- Clamps the inner ring of a crossed roller bearing on the hub that carries a robot's forearm.
- Datum: the ring's free face, z outward, mm. Ring bore 150; the bearing's outer ring, which stands still, begins at 169.
- The hub ends 3.2 inside the ring. It has sixteen M6 threads on a 135 circle and a 120 bore.
- A gear cup of 116 turns with the hub and passes through the middle.
- A fixed face lies at z 11, and a fixed bore of 182 surrounds the place.
- The ring may be up to 0.12 narrow and must still be clamped.
- Tilting moment up to 3,200 Nm; runs in oil.
- 300 pieces yearly.

With only 11 mm before the fixed face, thickness is the problem. The ring is 10 thick, which leaves 1 of running gap, and the screw heads must not stand out. They sink 6, the full height of an M6 head, with 7 of steel beneath them.

A spigot 3 long centres the retainer in the bearing's bore. It ends 0.2 short of the hub, so the screws pull on the bearing ring first. With a ring 0.12 narrow, 0.08 of that is still left. Fully tightened, at about 16 kN each, the screws dish the retainer until the edge of its bore rests on the hub too.

The outside is 164, clear of the standing outer ring at 169. The 120 bore passes the 116 cup.

At 3,200 Nm the bearing ring pushes on the retainer with 4 × 3,200 / (16 × 0.152) = 5.3 kN at the worst screw. It does so near 152, outside the screws, while the edge of the bore rests on the hub near 121. By that lever the screw must hold 5.3 × (152 − 121) / (135 − 121) = 11.7 kN, or about 580 MPa in an M6. Class 12.9, tightened to 16 kN, keeps the ring clamped. C45 is firm enough under the heads. The ring is turned from hollow bar, then drilled and counterbored on the mill.

CAD program (CadQuery, mm):

```python
"""Bearing retainer. The datum, the bearing ring's free face, lies at z = -153 here; +z is outward."""

import cadquery as cq

CLEAR = 6.6  # ISO 273, M6
SOCKET_HEAD = 10  # ISO 4762, M6: head
EDGE = 0.5  # chamfer on each free edge

ROLL_BEARING, ROLL_BEARING_X = (150, 210, 25), (-178, -153)
RETAINER_T = 10
RETAINER_D = 164
RETAINER_BORE = 120
RETAINER_SPIGOT = 3
RETAINER_SINK = 6
RETAINER_SCREWS = (16, 135)  # count, bolt circle
RETAINER_X = ROLL_BEARING_X[1] + RETAINER_T

count, circle = RETAINER_SCREWS

# plate
retainer = (
    cq.Workplane("XY", origin=(0, 0, ROLL_BEARING_X[1]))
    .circle(RETAINER_D / 2)
    .extrude(RETAINER_T)
    .edges("%CIRCLE")
    .chamfer(EDGE)
)

# spigot
retainer = (
    retainer.faces("<Z")
    .workplane()
    .circle((ROLL_BEARING[0] - 0.2) / 2)
    .extrude(RETAINER_SPIGOT)
    .faces("<Z")
    .edges()
    .chamfer(EDGE)
)

# bore
retainer = (
    retainer.faces(">Z")
    .workplane()
    .hole(RETAINER_BORE)
    .edges("%CIRCLE")
    .edges(cq.selectors.RadiusNthSelector(0))
    .chamfer(EDGE)
)

# screws; the first hole lies half a pitch from the x axis
retainer = (
    retainer.faces(">Z")
    .workplane()
    .polarArray(circle / 2, 180 / count, 360, count)
    .cboreHole(CLEAR, SOCKET_HEAD + 1, RETAINER_SINK)
)

result = retainer
```
